An angle encoder hangs under a steel plate and reads the steering through a small pinion above it. I need the piece that joins encoder, pinion bearing and plate on one axis; 300 a year.

Take the encoder's face as zero, heights upward. The encoder is 50 mm across, with a 30 mm pilot 3 high, three M4 threads on a 40 circle at 30, 150 and 270 degrees, and an 8 mm shaft. The plate's underside is at 22. The plate is 12 thick, with a 30 mm hole and three M4 screws coming down on a 40 circle at 90, 210 and 330 degrees. The pinion's 15 mm shank runs in a 15 × 24 × 5 bearing, sealed on both sides, whose top is at 29. Its M4 set screw, at height 11, is tightened from the side at 5 degrees.

Loads are only gear drag and vibration; the air is dusty.

Everything here hangs on one axis, so the housing is a turned piece: 6061-T6 bar, worked from both ends, drilled, tapped and anodised black.

A recess 30 mm wide and 4 deep takes the encoder's pilot. At the other end a 29.96 mm spigot rises 7 mm into the plate and holds the bearing in a 24 mm seat, 5 deep. That leaves a 3 mm wall round the bearing. The 21 mm bore between gives the bearing a shoulder.

The body is 52 mm across. The encoder's screws go down from the top face, with their heads sunk 4.5 mm so that the face lies flat on the plate. Three M4 threads, 10 deep, stand between them for the plate's screws. A 6 mm side hole lets a key reach the set screw.

CAD program (CadQuery, mm):

```python
"""Encoder housing."""

import math
import cadquery as cq

LEAD = 0.5  # lead-in chamfer
SLIP = 0.04  # off a pilot's diameter
PITCH = {3: 0.5, 4: 0.7, 5: 0.8, 6: 1, 8: 1.25, 10: 1.5}
CLEAR = {4: 4.5, 5: 5.5, 6: 6.6, 8: 9, 10: 11}
COUNTERBORE = {4: (8, 4.5), 5: (9, 5.5), 8: (14, 8.5), 10: (17, 10.5)}
RING_TEETH = 108
PINION_TEETH = 27
PINION_ANGLE = -49
ENCODER_PILOT = 30
ENCODER_PCD = 40
HOUSING_D, HOUSING_H, HOUSING_PILOT, HOUSING_PILOT_H = 52, 22, 30, 7
HOUSING_THREAD_L, KEY_WAY_D = 10, 6
SENSOR_BEARING = (15, 24, 5)  # 6802: tight on the pinion's shank, which turns, and a push fit in the housing
SET_SCREW_Z = 11


def polar(radius, angle):
    return radius * math.cos(math.radians(angle)), radius * math.sin(math.radians(angle))


def bolt_circle(pcd, count, start=0):
    return [polar(pcd / 2, start + 360 * k / count) for k in range(count)]


def meshing(phase, teeth, way, mate_teeth):
    """The angle of a gear that lies in direction way from another, whose first tooth stands at phase."""
    return way + 180 + 180 / mate_teeth - (phase - way) * teeth / mate_teeth


ENCODER_HOLES, HOUSING_HOLES = bolt_circle(ENCODER_PCD, 3, 30), bolt_circle(ENCODER_PCD, 3, 90)
SENSOR_TURN = meshing(0, RING_TEETH, -PINION_ANGLE, PINION_TEETH) % (360 / PINION_TEETH)


def turned(*corners):
    """A round piece about the z axis. A corner of its half section is (diameter, z)."""
    return cq.Workplane("XZ").polyline([(d / 2, z) for d, z in corners]).close().revolve(360, (0, 0, 0), (0, 1, 0))


def tap_drill_depth(size, depth):
    return depth + 3 * PITCH[size]


def tapped(size, depth):
    """A blind tapped hole down from z = 0."""
    core, deep = size - PITCH[size], tap_drill_depth(size, depth)
    return turned((0, 0), (size, 0), (size, -depth), (core, -depth), (core, -deep), (0, -deep - 0.18 * core))


_, seat, width = SENSOR_BEARING
top, pilot, way = HOUSING_H + HOUSING_PILOT_H, HOUSING_PILOT - SLIP, SENSOR_BEARING[1] - 3
housing = turned(
    (ENCODER_PILOT, 0), (HOUSING_D, 0), (HOUSING_D, HOUSING_H), (pilot, HOUSING_H), (pilot, top), (seat, top),
    (seat, top - width), (way, top - width), (way, 4), (ENCODER_PILOT, 4),
)
housing = housing.faces("<Z or >Z").edges().chamfer(LEAD)
housing = housing.edges("%CIRCLE").edges(cq.selectors.RadiusNthSelector(-1)).edges(">Z").chamfer(LEAD)

flange = cq.Workplane("XY", origin=(0, 0, HOUSING_H))
housing = housing.copyWorkplane(flange).pushPoints(ENCODER_HOLES).cboreHole(CLEAR[4], *COUNTERBORE[4])
thread = tapped(4, HOUSING_THREAD_L).val()
housing = housing.copyWorkplane(flange).pushPoints(HOUSING_HOLES).cutEach(lambda loc: thread.moved(loc), True)

# way in for the set screw
key_way = (
    cq.Workplane("YZ", origin=(0, 0, SET_SCREW_Z))
    .circle(KEY_WAY_D / 2)
    .extrude(HOUSING_D)
    .rotate((0, 0, 0), (0, 0, 1), SENSOR_TURN)
)
result = housing.cut(key_way)
```
